In the equipment tower of a field robot, the network router sits on a second level above the computer. Four M3 posts carry that level, at x ±107.5 and y ±74 mm from their common middle. The router weighs 0.25 kg and takes three M3 screws from below, at (2.5, ±38) and (67.5, 0).

The computer's top is only 2 mm below the tops of the posts and spans x -104.5 to 5.5, y -66 to 38. Leads climb past at x 120 and at y 105. Rough ground triples the weight, and dust and drizzle get in. The yearly need is 200.

The tight spot is below: a router screw's button head is 1.65 mm high, which on posts of 30 mm leaves 0.35 mm above the computer, and the plate's sag comes off that.

As a beam between the posts, 215 mm long and 196 wide, an aluminium sheet of 1.9 mm gives way about 0.3 mm under the router's 7.4 N and its own weight. At 1.5 mm it would be nearly 0.6 mm, and on those posts the head would touch. Folded edges would stiffen a thinner sheet, but add bends to a piece that can be flat.

Even 1.9 mm would leave only 0.05 mm under the screw head there. The bow of a cut sheet and the tolerances of posts and computer can take more than that, so the head could still knock on the computer. The designer of the tray, on which the posts stand, is therefore asked for posts of 35 mm instead of 30, for which there is room above; about 5 mm then stays free, and the plate itself is the same on either. On the longer posts a 1.5 mm sheet would clear the computer too and save about 50 g, but the tower's tray and shelves are cut from 1.9 mm, and one gauge serves them all.

So it is a plain rectangle of 230 x 196 mm in 5052-H32, laser cut, tumbled to take off the sharp edges and powder coated. It ends 4 mm or more short of the leads at the end and 7 mm short at the side. Seven 3.4 mm holes take the posts and the router; the corners are rounded to 5 mm.

CAD program (FreeCAD, mm):

```python
"""Router plate. The posts' common middle lies at x -47.5, y 0, and the underside at z 0."""

import FreeCAD as App
import Part
from FreeCAD import Vector

SHEET = 1.9
POSTS = [(x, y) for x in (-155, 60) for y in (-74, 74)]
ROUTER_AT = (-35, 0)
ROUTER_HOLES = [(-10, -38), (-10, 38), (55, 0)]
CLEAR = {2.5: 2.9, 3: 3.4, 4: 4.5, 5: 5.5, 6: 6.6}


def pins(points, d, height):
    return [Part.makeCylinder(d / 2, height, Vector(x, y, 0)) for x, y in points]


def shifted(points, at):
    return [(at[0] + p[0], at[1] + p[1]) for p in points]


def make_router_plate():
    plate = Part.makeBox(68 + 162, 2 * 98, SHEET, Vector(-162, -98, 0))
    corners = [e for e in plate.Edges if e.BoundBox.ZLength > SHEET / 2]
    plate = plate.makeFillet(5, corners)
    return plate.cut(pins(POSTS + shifted(ROUTER_HOLES, ROUTER_AT), CLEAR[3], SHEET))


result = make_router_plate()
Part.show(result)
```
